- The upright wall of a tank that smooths a helium pump's suction strokes.
- Datum: the lower joint, on the tank's axis.
- A dished steel head closes each end: 110 mm outside, 4 mm wall. The joints may lie at most 210 mm apart, because a pipe bends over the top.
- A split ring, 102.7 mm outside, reaches 4.5 mm into each end to centre the head and back its weld.
- One steel outlet boss points sideways, 38 mm above the datum. Its spigot is 15.8 mm.
- At least 1.4 litres between the joints.
- Helium with some oil, at up to 26 bar.
- Quantity: 300 a year.

Drawn or welded tube in S235 comes in this size, welds readily to the heads, and needs only sawing, a light cut at each end and one hole.

The outside matches the heads at 110 mm. A length of 200 holds 1.63 litres and stays within the 210 allowed. With a 4 mm wall the hoop stress at 26 bar is 33 MPa (2.6 × 102 / 8).

Each end is bored to 103 mm for a depth of 5, which seats the backing ring with 0.3 mm of play; a short cone leads back to the 102 mm bore. The wall there is 3.5 mm and the stress 38 MPa, still low for this steel. A 2 mm bevel outside makes room for a weld that reaches through to the ring.

The outlet hole is 16 mm, so that the boss's spigot drops in with 0.2 mm to spare.

The part in OpenSCAD (millimetres):

```openscad
// Buffer tube.

$fn = 192;

GAS_BOSS = [20, 16];
WELD_BEVEL = 2;
RING_SEAT = 1;
RING_SEAT_L = 5;
CYLINDER_H = 34;
CYLINDER_Z = 140;
SUCTION_Z = CYLINDER_Z + CYLINDER_H / 2;
VESSEL_D = 110;
VESSEL_T = 4;
VESSEL_Z = 119;
VESSEL_L = 200;
VESSEL_BORE = VESSEL_D - 2 * VESSEL_T;

// A section given as diameter, height, revolved about z.
module turned(corners) {
    rotate_extrude()
        polygon([for (c = corners) [c[0] / 2, c[1]]]);
}

// Diameter, angle, height.
BUFFER_PORTS = [[GAS_BOSS[1], -90, SUCTION_Z - VESSEL_Z]];

module wall_hole(d, tube_d, angle, z) {
    rotate([0, 0, angle])
        translate([tube_d / 2 + 1, 0, z])
            rotate([0, -90, 0])
                cylinder(d = d, h = 12);
}

// The outside of a tube, with a weld bevel at each end.
function bevelled(d, length) = [
    [d - 2 * WELD_BEVEL, 0],
    [d, WELD_BEVEL],
    [d, length - WELD_BEVEL],
    [d - 2 * WELD_BEVEL, length]
];

// From a tube's end inward; a short cone leads into the bore.
function ring_seat(tube_bore, end, way) = [
    [tube_bore + RING_SEAT, end],
    [tube_bore + RING_SEAT, end + way * RING_SEAT_L],
    [tube_bore, end + way * (RING_SEAT_L + RING_SEAT)]
];

function reversed(points) = [for (i = [len(points) - 1 : -1 : 0]) points[i]];

difference() {
    turned(concat(
        reversed(ring_seat(VESSEL_BORE, 0, 1)),
        bevelled(VESSEL_D, VESSEL_L),
        ring_seat(VESSEL_BORE, VESSEL_L, -1)
    ));
    for (p = BUFFER_PORTS)
        wall_hole(p[0], VESSEL_D, p[1], p[2]);
}
```
